- Stiffens the top cross beam of a lift mast, and gives the chain pulleys' plates more height to hold on to.
- Datum: the middle of the beam's lower front edge; y backward, z up. The beam is 730 long, 50 deep in y and 45 high.
- Pulley plates, 10 thick in two pairs about x = ±208, end at y = 0 and reach from z = -34 to +43.
- Gussets at x = ±275 to ±300 also end at y = 0, from z = -32 to +2.
- Each pulley pulls down with 15.1 kN, 87 in front of y = 0. Lift plungers push up at x = ±335.
- A fixed housing stands at y = 80. In front of y = 0 a shackle needs room.
- One per truck, 120 a year.

Each pulley pulls with a lever of 87 mm, which is 1.31 kN·m on two 10 mm plates. Held on the beam alone, over 43 mm of height, the plates would see 213 MPa at the weld. With 34 mm more below the beam they have 77 mm, and the stress falls to 66 MPa. So the beam needs a second bar under it, flush at the front.

A square bar of 40 in S355 does this. It covers the plates' lower ends with 6 mm left for a weld, and it stays 40 clear of the housing behind. It is 620 long, so it passes the gussets by 10 at each end.

It also deepens the beam. Between the pulleys the bending is 15.1 kN x 127 mm = 1.9 kN·m: 114 MPa in the beam alone, about 38 in the welded pair. Nothing asks for holes or shaping, so it is simply sawn to length.

The model, in CadQuery:

```python
"""Head rib, in the truck's coordinates: the middle of the beam's lower front edge lies at (0, 245, 1910)."""

import cadquery as cq

HEAD_BEAM = (365, 245, 295, 1910)  # the beam's half length, front and back in y, and underside
HEAD_RIB = (310, 40)  # half length and side of the square bar under it

(half, side), (_, y0, _, z0) = HEAD_RIB, HEAD_BEAM

result = (
    cq.Workplane("XY", origin=(0, y0, z0 - side))
    .box(2 * half, side, side, centered=(True, False, False))
)
```
